Two of these hold the pump unit of a pool robot up inside its plastic body. Design one.

The unit has a round tube, 56 mm across. Measured from the tube's axis, two posts of the body end 19 mm above it and 41 mm to each side; each is 9 mm across and takes a 3.5 mm screw from below. The body already bears on the tube from above. Along the tube there are 15 mm free between the unit's box and its end flange. Underneath, stay within 37 mm of the axis, where the filter passes.

The unit weighs 1.5 kg with its two nozzles. Let the two carry all of it and allow ten times its weight for knocks: 75 N each. They hang in chlorinated water out of the sun, and come off only for service. 100,000 a year.

A U-shaped strap passes under the tube, with an ear for each screw. A flat metal band would be cheap too, but needs stainless steel in this water and two bends that match the tube. Moulded in PC it comes out of the tool ready, and PC stays tough under knocks.

The strap is about 10 mm wide, within the 15 mm, and 3 mm thick, so it ends 31 mm below the axis. A shallow channel along its outside leaves a 2.2 mm web between two edge ribs, which saves material where little is stressed. The legs splay 2° above the axis, to free the core and to let the tube slip in.

The ears are the weak place. Each carries 37.5 N about 9.3 mm from the leg: 349 N·mm on 10 × 3² / 6 = 15 mm³ gives 23 MPa, over a third of PC's strength. They keep their full 3 mm and have 3.8 mm holes.

The underside of each ear meets the leg in a radius of 1.5 mm, on the side that is pulled. PC is sensitive to notches: in a sharp corner the stress would rise about threefold, to some 70 MPa against a strength of about 60, and a knock could crack the ear off. The radius keeps the peak down to about 35 MPa and stays clear of the screw's head.

CAD program (CadQuery, mm):

```python
"""Strap."""

from math import radians, tan
import cadquery as cq

SIDES = (1, -1)
LEAST_DRAFT = 0.6
CLEAR_35 = 3.8
TUBE_R = 28
STRAP_W = 10
STRAP_T = 3
STRAP_TOP = 19
MOUNT_Y = 41
EAR_R = 1.5


def lean(height, angle):
    return height * tan(radians(angle))


def tapered(length, width, r, z0, z1, draft):
    """A block, length x width at z0, that narrows toward z1 by the draft."""
    less = lean(abs(z1 - z0), draft)
    ends = []
    for z, inset in ((z0, 0), (z1, less)):
        end = cq.Sketch().rect(length - 2 * inset, width - 2 * inset)
        if r:
            end = end.vertices().fillet(r - inset).reset()
        ends.append(end.moved(cq.Location(cq.Vector(0, 0, z))))
    return cq.Workplane("XY").placeSketch(*ends).loft(ruled=True)


def mirrored(half):
    """The corners of an outline that is symmetric about its second axis."""
    return half + [(-u, v) for u, v in reversed(half) if u]


def strap_section(grow, top):
    """The U round the motor tube, with its legs splayed for draft."""
    plane = cq.Workplane("YZ", origin=(-STRAP_W, 0, 0))
    legs = mirrored([(TUBE_R + grow - 0.03, -1), (TUBE_R + grow + lean(top, 2), top)])
    return (
        plane.circle(TUBE_R + grow).extrude(2 * STRAP_W)
        .union(plane.polyline(legs).close().extrude(2 * STRAP_W))
    )


ears = cq.Workplane("XY", origin=(0, 0, STRAP_TOP - STRAP_T / 2)).box(2 * STRAP_W, 2 * MOUNT_Y + 10, STRAP_T)
strap = (
    strap_section(STRAP_T, STRAP_TOP)
    .union(ears)
    .cut(strap_section(0, STRAP_TOP + 1))
)
# Radius under each ear, where a sharp corner would crack
strap = (
    strap.edges("|X")
    .filter(lambda e: abs(e.Center().y) < MOUNT_Y and abs(e.Center().z - STRAP_TOP + STRAP_T) < 0.01)
    .fillet(EAR_R)
)
strap = strap.intersect(tapered(STRAP_W + 0.6, 2 * MOUNT_Y + 10, 3, STRAP_TOP, -TUBE_R - 5, LEAST_DRAFT))

# Channel between its two edge ribs
channel = (
    tapered(STRAP_W - 4.4, 2 * MOUNT_Y, 0, STRAP_TOP - 8, -TUBE_R - 5, -LEAST_DRAFT)
    .cut(strap_section(STRAP_T - 0.8, STRAP_TOP))
)
strap = strap.cut(channel)

holes = (
    cq.Workplane("XY", origin=(0, 0, STRAP_TOP - STRAP_T))
    .pushPoints([(0, s * MOUNT_Y) for s in SIDES])
    .circle(CLEAR_35 / 2)
    .extrude(STRAP_T)
)
result = strap.cut(holes)
```
